Two of these rods keep a cylinder's steel tool plate in line. Distances run backward from the plate's back face, with the unit retracted.
- Need: 6,000 a year.
- Plate: a 25.2 mm pocket, 3 mm deep. An M10 x 20 screw reaches 14.5 mm into the rod and is tightened to 35 N m; the rod can be held only from its far end.
- Bushes: two of bronze, 25 mm bore, at 7 to 37 mm and 86 to 116 mm. The rod slides 160 mm forward through them and must still fill both.
- It is pushed into the bushes and a wiper from the front, tail first.
- Load: 125 N sideways, 16 mm in front of the datum. The plate may move 0.5 mm at full stroke, play included.
- The rods sit 110 mm apart in an aluminium body, from -20 to +80 °C.
- Room behind the datum: 310 mm.

Length follows from the stroke. The rear bush ends at 116 mm, so full diameter must reach 116 + 160 = 276 mm. With 3 mm in the plate and a 2 mm lead-in at the tail, the rod is 281 mm long.

The diameter is 24.92 mm. The 0.08 mm of play takes up what the aluminium body outgrows the steel plate by at 80 °C. At full stroke the rod bends about 0.12 mm and tilts about 0.24 mm within its play, 0.36 mm together.

It is turned from 420 stainless bar, induction hardened against wear and ground centreless, which suits a single plain diameter. The nose has an M10 thread 19 mm deep. The tail has a 10 mm hexagon socket, 8 mm deep, so a key can hold the rod against its screw. A 20° taper round the tail opens the wiper's lip without cutting it.

The part in FreeCAD (millimetres):

```python
"""Guide rod. Its nose is at z = 0, its tail toward -z. The back face of the tool plate, here called the yoke, is at z = -3."""

import math
import FreeCAD as App
import Part
from FreeCAD import Vector

OVERALL_LENGTH = 294
LEAD_IN = 0.5
EDGE_BREAK = 0.3
GUIDE_PLAY = 0.08  # also takes up what the housing grows more than the steel yoke, from -20 to +80 C
DRILL_POINT = 140
M10_D = 10
M10_CORE = 8.5
ROD_LEAD_LENGTH, ROD_LEAD_ANGLE = 2, 20  # lead-in past the lips
ROD_THREAD_DEPTH, ROD_DRILL_DEPTH = 19, 23.5
KEY_PILOT, KEY_CHIP_ROOM = 0.2, 2  # what a socket's drilled hole is wider and deeper than its hexagon
GUIDE_D = 25
TAIL_KEY_FLATS, TAIL_KEY_DEPTH = 10, 8  # a hexagon key in its tail holds each rod against its screw
YOKE_THICKNESS = 16
YOKE_GAP = 2
ROD_POCKET_DEPTH = 3
YOKE_FACE_Y = -YOKE_GAP - YOKE_THICKNESS
GUIDE_NOSE_Y = -YOKE_GAP - ROD_POCKET_DEPTH
GUIDE_ROD_LENGTH = YOKE_FACE_Y + OVERALL_LENGTH - GUIDE_NOSE_Y


def tan(degrees):
    return math.tan(math.radians(degrees))


def half_section(*corners):
    """The half section of a round piece or hole, through corners given as (diameter, z)."""
    points = [Vector(d / 2, 0, z) for d, z in corners]
    return Part.Face(Part.makePolygon(points + points[:1]))


def point_length(d):
    """Length of a drill's point."""
    return d / 2 / tan(DRILL_POINT / 2)


def stepped_hole(*corners):
    """What a set of tools takes out below a face: corners are (diameter, depth) from the mouth inward."""
    section = half_section((0, 0), *[(d, -depth) for d, depth in corners])
    return section.revolve(Vector(0, 0, 0), Vector(0, 0, 1), 360)


def mouth(d, size=LEAD_IN):
    """The two corners of a hole's lead-in chamfer."""
    return (d + 2 * size, 0), (d, size)


def key_socket(flats, depth):
    """A hexagon socket, broached into a countersunk hole."""
    d, drilled = flats + KEY_PILOT, depth + KEY_CHIP_ROOM
    hole = stepped_hole(*mouth(d), (d, drilled), (0, drilled + point_length(d)))
    r = flats / 2 / math.cos(math.radians(30))
    points = [Vector(r * math.cos(math.radians(a)), r * math.sin(math.radians(a)), 0) for a in range(0, 360, 60)]
    hexagon = Part.Face(Part.makePolygon(points + points[:1])).extrude(Vector(0, 0, -depth))
    return hole.fuse(hexagon).removeSplitter()


def screw_hole():
    """The blind M10 hole in a rod's nose."""
    return stepped_hole(
        *mouth(M10_D, EDGE_BREAK), (M10_D, ROD_THREAD_DEPTH), (M10_CORE, ROD_THREAD_DEPTH), (M10_CORE, ROD_DRILL_DEPTH),
        (0, ROD_DRILL_DEPTH + point_length(M10_CORE)))


d = GUIDE_D - GUIDE_PLAY
section = half_section(
    (0, 0), (d - 2 * LEAD_IN, 0), (d, -LEAD_IN), (d, ROD_LEAD_LENGTH - GUIDE_ROD_LENGTH),
    (d - 2 * ROD_LEAD_LENGTH * tan(ROD_LEAD_ANGLE), -GUIDE_ROD_LENGTH), (0, -GUIDE_ROD_LENGTH))
hole, socket = screw_hole(), key_socket(TAIL_KEY_FLATS, TAIL_KEY_DEPTH)
rod = section.revolve(Vector(0, 0, 0), Vector(0, 0, 1), 360)
rod = rod.cut(hole)
socket = socket.rotated(Vector(0, 0, 0), Vector(1, 0, 0), 180).translated(Vector(0, 0, -GUIDE_ROD_LENGTH))
rod = rod.cut(socket)

result = rod.removeSplitter()
Part.show(result)
```
